- Closes the rear of a drone's electronics box and carries the power isolator and a status light. 400 a year.
- Datum: centre of the wall, midway between the plates; x along the wall.
- Above and below: 2 mm plates, 61 mm apart. Each has slots 2.2 mm wide, with 18 mm of straight length, at x = ±35 and ±105.
- A 2 mm foam strip under the upper plate must be squeezed by 30 %.
- The corner blocks' edges stand at x = ±144.2; sealant fills the seams there and at the foot.
- Isolator at x = 56: a 38 x 18 mm plug enters from outside. The socket's 62 x 26 mm flange sits inside, with M4 holes 50 mm apart.
- Light at x = -56: 16 mm lens, 24 mm square body bonded inside.
- Pushed and pulled by hand at the plug; hosed down; must not conduct.

The wall has to locate itself, seal and insulate, so a flat panel of 2 mm phenolic laminate is enough. It is milled in one setting.

Four tabs on each long edge, 17.6 mm wide, pass right through both plates and take the push of the plug without screws. Their tips have 0.8 mm chamfers to find the slots. Between the tabs the panel is 59.6 mm high. That leaves 1.4 mm under the upper plate, which is the 2 mm foam squeezed by 30 %. Round reliefs beside the lower tabs let the edge sit flat on its plate.

At 286 mm long, the wall stops just over 1 mm short of each corner block, a gap that sealant can fill.

The isolator's opening is 40 x 20 mm, 1 mm clear of the plug all round. It still leaves the flange 3 mm of seat above and below. The lens hole is 16.2 mm.

CAD program (CadQuery, mm):

```python
"""Rear wall. Carries the isolator and the status light, where the pilot stands."""

import cadquery as cq

CLEAR = {3: 3.4, 4: 4.5}
SHEET = 2
BELLY_Z, DECK_Z = 435, 500
BOX_INSIDE = DECK_Z - BELLY_Z - 2 * SHEET
WALL_LENGTH = 286
TAB_LENGTH, TAB_PLACES, TAB_LEAD = 18, (-105, -35, 35, 105), 0.8
WALL_GAP = 1.4
MAIN_SCREW_X = 25
MAIN_BODY = (38, 18, 20)
ISOLATOR_X, LIGHT_X, LENS_D = -56, 56, 16  # the drone's x, which runs against the wall's


def wall_outline():
    tab = (TAB_LENGTH - 0.4) / 2
    tip = BOX_INSIDE / 2 + SHEET
    bottom, top = -BOX_INSIDE / 2, BOX_INSIDE / 2 - WALL_GAP
    relief, corner = 1.5, 1.3

    outline = cq.Workplane("XY").moveTo(-WALL_LENGTH / 2, bottom)
    for x in TAB_PLACES:
        left, right = x - tab, x + tab
        outline = (
            outline.lineTo(left - 2 * relief, bottom)
            # cutter reliefs beside the lower tabs
            .threePointArc((left - relief, bottom + relief), (left, bottom))
            .lineTo(left, -tip + TAB_LEAD)
            .lineTo(left + TAB_LEAD, -tip)
            .lineTo(right - TAB_LEAD, -tip)
            .lineTo(right, -tip + TAB_LEAD)
            .lineTo(right, bottom)
            .threePointArc((right + relief, bottom + relief), (right + 2 * relief, bottom))
        )
    outline = outline.lineTo(WALL_LENGTH / 2, bottom).lineTo(WALL_LENGTH / 2, top)
    for x in reversed(TAB_PLACES):
        left, right = x - tab, x + tab
        outline = (
            outline.lineTo(right + corner, top)
            .tangentArcPoint((right, top + corner), relative=False)
            .lineTo(right, tip - TAB_LEAD)
            .lineTo(right - TAB_LEAD, tip)
            .lineTo(left + TAB_LEAD, tip)
            .lineTo(left, tip - TAB_LEAD)
            .lineTo(left, top + corner)
            .tangentArcPoint((left - corner, top), relative=False)
        )
    return outline.lineTo(-WALL_LENGTH / 2, top).close()


ISOLATOR_HOLES = [(s * MAIN_SCREW_X - ISOLATOR_X, 0) for s in (-1, 1)]

isolator_window = (
    cq.Workplane("XY")
    .center(-ISOLATOR_X, 0)
    .rect(MAIN_BODY[0] + 2, MAIN_BODY[1] + 2)
    .extrude(SHEET)
    .edges("|Z")
    .fillet(2)
)
screw_holes = cq.Workplane("XY").pushPoints(ISOLATOR_HOLES).circle(CLEAR[4] / 2).extrude(SHEET)
light_hole = cq.Workplane("XY").center(-LIGHT_X, 0).circle(LENS_D / 2 + 0.1).extrude(SHEET)

panel = wall_outline().extrude(SHEET).cut(isolator_window).cut(screw_holes).cut(light_hole)

result = panel
```
